I need the lug that anchors a snow-blade actuator to the front of the machine. Two of them stand on an upright 4 mm steel plate, one on each side of the actuator's eye, with 13 mm between them.

From the plate's front face, the bolt's centre is 16 mm forward. The bolt is M8. The eye is rounded to 10 mm radius and turns on a sleeve round the bolt; the actuator points forward and down, from 36° below level with the blade raised to about 55° with it on the ground. In the worst case, with all the ploughing load on one side, the actuator pulls 3,780 N at the steeper angle, shared by two lugs. Road salt and meltwater drip on it all winter. Quantity: 1,200 a year.

Each lug takes 1,890 N, mostly downwards, close to the plate it stands on. A short flat lug does this: laser-cut S235, 4 mm, welded to the plate along its foot. Plate and lugs are painted after welding, against the salt.

The hole is 8.3 mm, a close fit on the M8 bolt, and sits 16 mm from the foot, so the eye's 10 mm radius turns 6 mm clear of the plate. The lug ends in a 12 mm radius round the hole. That leaves 2 × 7.85 × 4 = 63 mm² beside it, at 30 MPa.

Towards the plate the lug widens from 24 to 34 mm. At 55° the downward part of the pull is 1,550 N. Acting 16 mm out, it bends the foot at 1,550 × 16/771 = 32 MPa, and the forward part adds 8 MPa. The shape is symmetrical, so one part serves both sides and can't be welded on upside down.

The part in CadQuery (millimetres):

```python
"""Clevis lug. The origin is the bolt's centre, X points forward and Y up; the plate's front face is at x = -16."""

import cadquery as cq

PLATE = 4
FRONT_X = 425
BLADE_RAM_PIN = (445, 283)

reach = BLADE_RAM_PIN[0] - FRONT_X - PLATE
half = 17
r = 12
hole = 8.3

result = (
    cq.Workplane("XY")
    .moveTo(-reach, -half)
    .lineTo(0, -r)
    .threePointArc((r, 0), (0, r))
    .lineTo(-reach, half)
    .close()
    .moveTo(0, 0)
    .circle(hole / 2)
    .extrude(PLATE / 2, both=True)
)
```
